Inside the rubber suction pad of a grater, this piece passes the pull of a cranked shaft to the pad's middle.

Datum: centre line of the pad's round boss, which lies 3 mm behind the middle of the pad's outline; heights from the counter, x forward.
- Rubber surrounds it between heights 5 and 9.7 mm, in a boss 62 mm across; it must be keyed there.
- The shaft's crank pin is 5 mm round, lies crosswise and is straight for 7 mm. Before lifting, its centre is at height 22 mm and x = 3.5. It rises 3.5 mm to top centre at x = 0, then stops at x = -0.9.
- The pad must come off the pin by hand, by sliding backward.
- A rib of the housing starts at x = 12.4.
- Pull: 290 N upward at the pin.
- Washed with the pad; the pin rubs on it at each use.
- Quantity: 100,000 a year.

The pin rubs and the part is washed, so a plating would wear through. I use stainless 304, 1.9 mm thick, stamped in a progressive die and passivated.

A 58 mm disc spreads the pull in the rubber, which keys through five 5 mm holes. The tab is lanced from the disc and bent up on a 2 mm inner radius, so it needs no weld. The window that it leaves fills with rubber.

The tab is 16 mm wide. A 5.2 mm slot, open to the front, makes it a hook, so the pad slides off backward. The spine behind the slot is 6.2 mm wide. At top centre the pin pulls 6.9 mm from the spine's middle: 290 N gives 25 MPa of tension and 164 MPa of bending, 189 in all. Earlier in the lift, with the pin further forward, I estimate up to 205; yield is about 230. The slot's root is stressed higher and may yield locally on first use.

CAD program (CadQuery, mm):

```python
"""Lift plate."""

import cadquery as cq

DISH_H = 5
PLATE_D, PLATE_T, PLATE_COVER = 58, 1.9, 1.4
KEY_HOLE_D, KEY_HOLE_R, KEY_HOLES = 5, 21, 5  # the rubber keys through these holes
TAB_X, TAB_W, TAB_TOP, TAB_BEND_R, TAB_GAP, WINDOW_END = -2, 16, 29.5, 2, 2.5, 23
HOOK_END, HOOK_W = -3.8, 5.2  # the tab is a hook, open to the front, so that the pad comes off for washing
SHAFT_Z = 22
PLATE_Z = DISH_H + PLATE_COVER


def make_lift_plate():
    root = -PLATE_T / 2 - TAB_BEND_R
    bend_z = PLATE_Z + PLATE_T + TAB_BEND_R
    window = (
        cq.Workplane("XY", origin=(TAB_X, root, PLATE_Z))
        .rect(TAB_W + 2 * TAB_GAP, WINDOW_END - root, centered=(True, False))
        .extrude(PLATE_T)
        .edges("|Z")
        .fillet(0.8)
    )
    plate = (
        cq.Workplane("XY", origin=(0, 0, PLATE_Z))
        .circle(PLATE_D / 2)
        .polarArray(KEY_HOLE_R, 150, 240, KEY_HOLES)
        .circle(KEY_HOLE_D / 2)
        .extrude(PLATE_T)
        .cut(window)
    )
    bend = (
        cq.Workplane("XZ", origin=(TAB_X, root, PLATE_Z))
        .rect(TAB_W, PLATE_T, centered=(True, False))
        .revolve(90, (0, bend_z - PLATE_Z, 0), (1, bend_z - PLATE_Z, 0))
    )
    hook = (
        cq.Workplane("XZ")
        .center(HOOK_END + TAB_W / 2, SHAFT_Z)
        .slot2D(TAB_W, HOOK_W)
        .extrude(PLATE_T, both=True)
    )
    tab = (
        cq.Workplane("XZ", origin=(TAB_X, 0, bend_z))
        .rect(TAB_W, TAB_TOP - bend_z, centered=(True, False))
        .extrude(PLATE_T / 2, both=True)
        .edges("|Y and >Z")
        .fillet(2)
        .cut(hook)
    )
    return plate.union(bend).union(tab)


result = make_lift_plate()
```
